The axle of a prosthetic knee joins the thigh side to the shin. Positions are from the knee's middle plane. The knee head, 32 mm wide with a 16 mm reamed bore, carries the axle and turns with it; an M6 set screw in the head points at the axle's middle. On each side a needle bearing for a 16 mm shaft, without an inner ring, runs from 20 to 30 mm, with a rubber seal just inside it. At the inner end a magnet carrier 9.94 mm across and 6 mm long must sit flush at 30 mm, as a sensor board stands at 32 mm. The damper can load the axle with 9.5 kN, shared by both bearings, while the knee swings through 135°. Rain and sweat reach part of the axle. Production is 2,500 knees a year.

The needles run straight on the shaft, so its surface has to be as hard as a bearing ring, and it also gets wet. 440C does both. I turn it with stock, harden it, and grind it to 15.994 mm.

It is 60 mm long, so its ends are level with the bearings' outer faces. A 10 mm bore goes right through. It takes the magnet carrier and saves about 36 g. Each bearing's 4.75 kN acts 9 mm outside the head's face, so the hollow section of 341 mm³ sees 125 MPa there. The bending grows toward the middle: if the head bears evenly along its bore, the lever becomes 17 mm, and the 266 mm³ left under the groove see 304 MPa. That is still low for this steel, which yields at about 1,900 MPa once hardened.

A groove 0.5 mm deep, and 6 mm wide at its floor, runs round the middle. The set screw presses on its floor, so any burr stays below the ground surface and the shaft can still be drawn out of the reamed bore. The screw is softer than the hardened shaft and cannot bite into it, but its friction only has to beat the drag of the needles and seals. The ends have 0.6 mm chamfers to enter the needles and seals unharmed. One seal also has to slide over the groove's edges whenever the shaft goes in or out, and square edges can cut it. The corners of the groove's floor have a radius of 0.2 mm, so that no crack starts there in hardening. A chamfer of 0.3 mm above that radius would take 0.5 mm, and the groove is only 0.497 mm deep. So its sides slope at 45° all the way up, which keeps the edges blunt however much is ground off, and the groove is 7 mm wide at the surface.

The part in CadQuery (millimetres):

```python
"""Knee shaft."""

import cadquery as cq

BEARING_W = 10
BEARING_Y = 20

SHAFT_BORE = 10
SHAFT_HALF = BEARING_Y + BEARING_W
RACEWAY_D = 15.994  # 16 h6
SHAFT_EDGE = 0.6
SHAFT_GROOVE = (15, -3, 3)  # its floor: diameter, from, to
GROOVE_R = 0.2  # at the corners of the floor, against cracks in hardening

shaft = (
    cq.Workplane("XY")
    .cylinder(2 * SHAFT_HALF, RACEWAY_D / 2)
    .faces("|Z")
    .edges()
    .chamfer(SHAFT_EDGE)
    .faces(">Z")
    .workplane()
    .hole(SHAFT_BORE)
)

root, z0, z1 = SHAFT_GROOVE
slope = 10 - root / 2  # the sides lean out at 45 degrees, so that the seal slides over blunt edges
groove = (
    cq.Workplane("XZ")
    .polyline([(root / 2, z0), (10, z0 - slope), (10, z1 + slope), (root / 2, z1)])
    .close()
    .revolve(360, (0, 0), (0, 1))
)

result = (
    shaft.cut(groove)
    .edges("%CIRCLE")
    .filter(lambda e: abs(e.radius() - root / 2) < 1e-3)
    .fillet(GROOVE_R)
)
```
